The battery and electrics box of a field tractor needs a cover that sheds rain and comes off for service. The box measures 744 x 430 mm outside. Six M6 screws hold the cover on spacers 2 mm above the rim, over a foam seal. Measured from the middle, with the front at minus y, the screws are at (±299, ±197) and (±351, 0). It also carries two accessory rails, each on two M6 bolts at x = ±93, y = -167 and +17, and an antenna with a 16 mm thread at (-273, -40). At both short ends a fender's rounded ridge meets the box 21 mm below the rim. On the front the control panel stands 3 mm proud of the box, and its top edge lies 19 mm below the rim. We make 240 a year and have no press tools.

Rain must drip off outside the rim, so this is a shallow tray turned upside down. It is 2 mm DC01, cut by laser and folded on the brake, which suits 240 a year without a drawing tool.

With 1 mm of play round the box the lid measures 750 x 436 mm. Its skirts are 21 mm deep. They overlap the box by 17 mm and stop 2 mm above the control panel, which sets the limit, and 4 mm above the fender ridges. The front and rear skirts run the full length and close the corners. The four folds also stiffen the large flat top.

The six screw holes are 7 mm, so the screws find their nuts despite weld distortion. The rails get 6.6 mm holes and the antenna 16.5 mm. The cut edges are broken by 0.3 mm, because this piece is lifted off by hand and powder holds poorly on sharp edges.

The model, in build123d:

```python
"""Lid. The origin is the middle of its top."""

from build123d import *

LEG_X, LEG_T = 366, 6
LEG_OUT = LEG_X + LEG_T
BOX_FRONT = -135
BOX_D = 430
LEDGE_W = 30
BOX_Y = BOX_FRONT + BOX_D / 2
LID_T = 2
LID_SKIRT = 21
LID_PLAY = 1
LID_END_SCREWS = [(x, y * (BOX_D / 2 - 18)) for x in (-299, 299) for y in (-1, 1)]
LID_SIDE_SCREWS = [(x * (LEG_X - LEDGE_W / 2), 0) for x in (-1, 1)]
RAIL_X = 93
RAIL_Y = 5
RAIL_HOLES = (-92, 92)
ANTENNA_AT = (-273, 40)
EDGE_BREAK = 0.3  # pieces too long for the tumbler have their cut edges brushed to this, before welding and coating
DOWN = (Align.CENTER, Align.CENTER, Align.MAX)


def near(shapes, *points):
    return [min(shapes, key=lambda s: (s.center() - Vector(p)).length) for p in points]


def cut_edges(sheet, thickness):
    """Where a sheet's two sides meet its outline and its openings; round holes are left out."""
    is_cut = lambda face: 2 * face.area < thickness * sum(edge.length for edge in face.edges())
    of_sides = {edge for face in sheet.faces() if not is_cut(face) for edge in face.edges()}
    return [edge for face in sheet.faces() if is_cut(face) for edge in face.edges() if edge in of_sides and not edge.is_closed]


def polygon(points, plane=Plane.XY, rounds=None):
    """A closed outline on a plane; rounds gives a radius for some corners, by their number."""
    with BuildSketch() as outline:
        with BuildLine():
            Polyline(*points, close=True)
        make_face()
        for corner, radius in (rounds or {}).items():
            fillet(near(outline.vertices(), points[corner]), radius)
    face = outline.face()
    return plane * (face if face.normal_at().Z > 0 else -face)


def folded(points, thickness, plane):
    """The section of a folded sheet: points run anticlockwise along its outside, and the inside radius is one thickness."""
    path = [Vector(p) for p in points]
    lefts = [(b - a).normalized().rotate(Axis.Z, 90) for a, b in zip(path, path[1:])]
    inner = [p + (a + b) * (thickness / (1 + a.dot(b))) for p, a, b in zip(path, lefts[:1] + lefts, lefts + lefts[-1:])]
    bends = range(1, len(path) - 1)
    return polygon(path + inner[::-1], plane, {k: 2 * thickness for k in bends} | {-1 - k: thickness for k in bends})


brushed = True

x, y, bend = LEG_OUT + LID_PLAY + LID_T, BOX_D / 2 + LID_PLAY + LID_T, 2 * LID_T
section = lambda half, plane: folded([(half, -LID_SKIRT), (half, 0), (-half, 0), (-half, -LID_SKIRT)], LID_T, plane)
with BuildPart() as lid:
    extrude(section(x, Plane.XZ), y - bend, both=True)
    if brushed:
        chamfer(cut_edges(lid.part, LID_T), EDGE_BREAK)
    extrude(section(y, Plane.YZ), x - bend, both=True)
    with Locations(*[(0, s * (y - LID_T / 2), -bend) for s in (-1, 1)]):  # the long skirts close the corners
        Box(2 * x, LID_T, LID_SKIRT - bend, align=DOWN)
    if brushed:
        chamfer([edge for edge in cut_edges(lid.part, LID_T) if abs(edge.center().Y) > y - 1.5 * LID_T and edge.center().Z < -LID_SKIRT / 2], EDGE_BREAK)
    with Locations(*LID_END_SCREWS, *LID_SIDE_SCREWS):
        Hole(3.5)
    with Locations(*[(s * RAIL_X, RAIL_Y - BOX_Y + h) for s in (-1, 1) for h in RAIL_HOLES]):
        Hole(3.3)
    with Locations((ANTENNA_AT[0], ANTENNA_AT[1] - BOX_Y)):
        Hole(8.25)

result = lid.part
```
